A drive wheel of a robot vacuum cleaner consists of a rubber tyre and this hub, on a steel axle that comes from a gear case beside it.

Datum: the wheel's axis, with z = 0 at the wheel's inboard face and z rising toward the gear case, in mm.

- Axle: a knurled seat, 4 across, from z 3.5 to 12.3. It must not come through the inboard face.
- Gear case: its face is at z 18.5. A bearing boss, 12.2 across, stands out from it to z 12.5. A gear pin's boss, 4.6 across, stands out to z 17.5, with its middle 27.6 from the wheel's axis, so the rim turns past it.
- Wheel well: its wall is at z −1.
- Tyre: 15.8 wide, with a free bore of 56.6. Inside it has 11 grooves, 2.4 wide and 1.05 deep.
- Load: 28.4 N on the tyre when the robot tips on to one wheel, and 0.45 N m of drive torque.
- Hair and grit are everywhere.
- 600,000 a year.

The loads are low and the shape is a deep dish, so this is an ABS moulding that opens toward the gear case.

The dish lets the bearing boss reach inside the wheel, close to the tyre's middle, which keeps the axle's overhang short. The hub's own boss ends at 12.3 mm, 0.2 mm short of it. The inboard side is a closed 2 mm disc, so hair finds no spokes there. Six ribs, 1.4 mm thick, tie the boss to the rim.

The bore is 3.96 mm and blind, pressed over the axle's knurl. Torque puts 450/2 = 225 N on 111 mm² of seat, or 2 MPa.

The rim is 57 mm across, so the tyre goes on stretched. A 1.2 mm flange stops it on one side. Eleven keys fill the tyre's grooves and share 0.45 N m / 28.5 mm = 16 N, so the drive doesn't depend on the rubber's grip.

The model, in CadQuery:

```python
"""Wheel hub. z = 0 is its closed inboard face."""

import math
import cadquery as cq

WALL = 2  # the closed disc
LEAN = 0.6  # draft of tall walls and posts
CORNER, ROOT = 1, 0.5  # inside radii: at the feet of rim and boss, and at those of the ribs
GRIP = 0.04
TYRE_W = 17
RIM_D = 57
TYRE_KEYS = 11
SHAFT_D = 4
AXLE_ENDS = (-15, 18.4)
HUB_END = -6.2
TYRE_Z = -18.5

r, end = RIM_D / 2, HUB_END - TYRE_Z
bore, mouth = (SHAFT_D - GRIP) / 2, (SHAFT_D + 0.4) / 2
bore_floor = AXLE_ENDS[0] - TYRE_Z

# disc, rim and boss, with the blind shaft bore and its countersunk mouth
hub = (
    cq.Workplane("XZ")
    .polyline([
        (0, 0), (r - 5, 0), (r - 4.5, 0.5), (r - 3, 0.5), (r - 2.5, 0), (r + 1, 0), (r + 1, 1.2),
        (r + 0.08, 1.2), (r - 0.08, TYRE_W - 0.6), (r - 0.6, TYRE_W), (r - 1.7, TYRE_W), (r - 1.9, WALL),
        (4.2, WALL), (4, end), (mouth, end), (bore, end - (mouth - bore) / math.tan(math.radians(30))),
        (bore, bore_floor), (0, bore_floor),
    ])
    .close()
    .revolve(360, (0, 0, 0), (0, 1, 0))
)
hub = hub.edges("%CIRCLE").filter(lambda e: abs(e.Center().z - WALL) < 0.001).fillet(CORNER)

# ribs from boss to rim, drawn in section with their root fillets
lean = math.radians(LEAN)
rib_top = end - 0.7
root = ROOT * math.tan(math.radians(45 - LEAN / 2))  # from the corner to where the fillet ends
rib = (
    cq.Workplane("YZ", origin=(3.2, 0, 0))
    .moveTo(0, rib_top)
    .lineTo(0.7 - (rib_top - WALL) * math.tan(lean), rib_top)
    .lineTo(0.7 - root * math.sin(lean), WALL + root * math.cos(lean))
    .tangentArcPoint((0.7 + root, WALL), relative=False)
    .lineTo(0, WALL)
    .mirrorY()
    .extrude(r - 1 - 3.2)
)
for k in range(6):
    hub = hub.union(rib.rotate((0, 0, 0), (0, 0, 1), 60 * k))

# keys drive the tyre
keys = (
    cq.Workplane("XY", origin=(0, 0, 1.2))
    .polarArray(r - 0.025, 0, 360, TYRE_KEYS)
    .rect(1.95, 2.6)
    .extrude(TYRE_W - 0.8 - 1.2, taper=LEAN)
)

result = hub.union(keys)
```
